At the tip of a robot's arm a small gripper turns in a block, with a camera on each side. The cap closes the block's front face, which is our datum; x and y start from the gripper's axis.

The block is 92 × 52, with a round swelling of 58 in the middle. It has M3 threads at (±22, ±20). The gripper's bearing lies flush with its face: outer ring 46 outside and 38.1 inside. The cap must hold that ring against a pull on the gripper.

A shaft of 35 comes through, and its lip seal, 35 × 42 × 4, belongs in the cap. The gripper's collar turns 8 in front of the face. The cameras are 18 across, at (±35, 0), with 21 mm bezels that rest on the cap. IP66 applies; the cap and the cameras are set in flange sealant. One a robot, 60 a year.

The cap has three jobs in 8 mm of depth: hold the bearing, house the seal and carry the cameras' bezels. I mill it from 6061 plate in two set-ups.

Most of it is 3 thick and follows the block's outline. Only the seal needs more depth, so a boss of 48 rises to 6 in the middle. That leaves 2 to the turning collar, and 0.5 between the boss and each bezel.

The eye is 40. It laps the bearing's outer ring by 3 all round and stays clear of the inner one. The seal's bore of 42 stops 1.7 above the face, on a ledge 1 wide, so the seal can't be pushed into the bearing.

The cameras' holes are 18.3, so the block's bores place the cameras and not the cap. Four 3.4 mm holes take the M3 screws.

CAD program (CadQuery, mm):

```python
"""Head cap."""

import cadquery as cq

CLEAR = {2: 2.4, 2.5: 2.9, 3: 3.4, 4: 4.5, 5: 5.5, 6: 6.6, 8: 9}
CAMERA_HOLE = 18.1


class HEAD:
    half = (46, 26)
    bearing = (30, 46, 8)
    cap = 3
    camera = 35
    swell = 58
    boss = (48, 6)
    seal = (35, 42)
    seal_z = 1.7
    screws = [(a, b) for a in (-22, 22) for b in (-20, 20)]


HEAD_CAMERAS = [(s * HEAD.camera, 0) for s in (-1, 1)]


def head_block(height):
    """A flat block that swells round the spindle."""
    r = HEAD.swell / 2
    return (
        cq.Workplane("XY")
        .rect(2 * HEAD.half[0], 2 * HEAD.half[1])
        .extrude(height)
        .edges("|Z")
        .fillet(7)
        .union(cq.Workplane("XY").circle(r).extrude(height))
        .edges("|Z")
        .edges(cq.selectors.BoxSelector((-r, -r, -1), (r, r, height + 1)))
        .fillet(8)
    )


def make_head_cap():
    """Holds the bearing's outer ring, and in its boss the spindle's lip seal."""
    boss, high = HEAD.boss
    return (
        head_block(HEAD.cap)
        .union(cq.Workplane("XY").circle(boss / 2).extrude(high))
        .faces(">Z")
        .workplane(origin=(0, 0, 0))
        .cboreHole(HEAD.bearing[1] - 6, HEAD.seal[1], high - HEAD.seal_z)
        # The seal seat's lead-in.
        .faces(">Z")
        .edges(cq.selectors.RadiusNthSelector(0))
        .chamfer(0.5)
        .faces(">Z")
        .workplane(origin=(0, 0, 0))
        .pushPoints(HEAD_CAMERAS)
        .hole(CAMERA_HOLE + 0.2)
        .faces(">Z")
        .workplane(origin=(0, 0, 0))
        .pushPoints(HEAD.screws)
        .hole(CLEAR[3])
    )


result = make_head_cap()
```
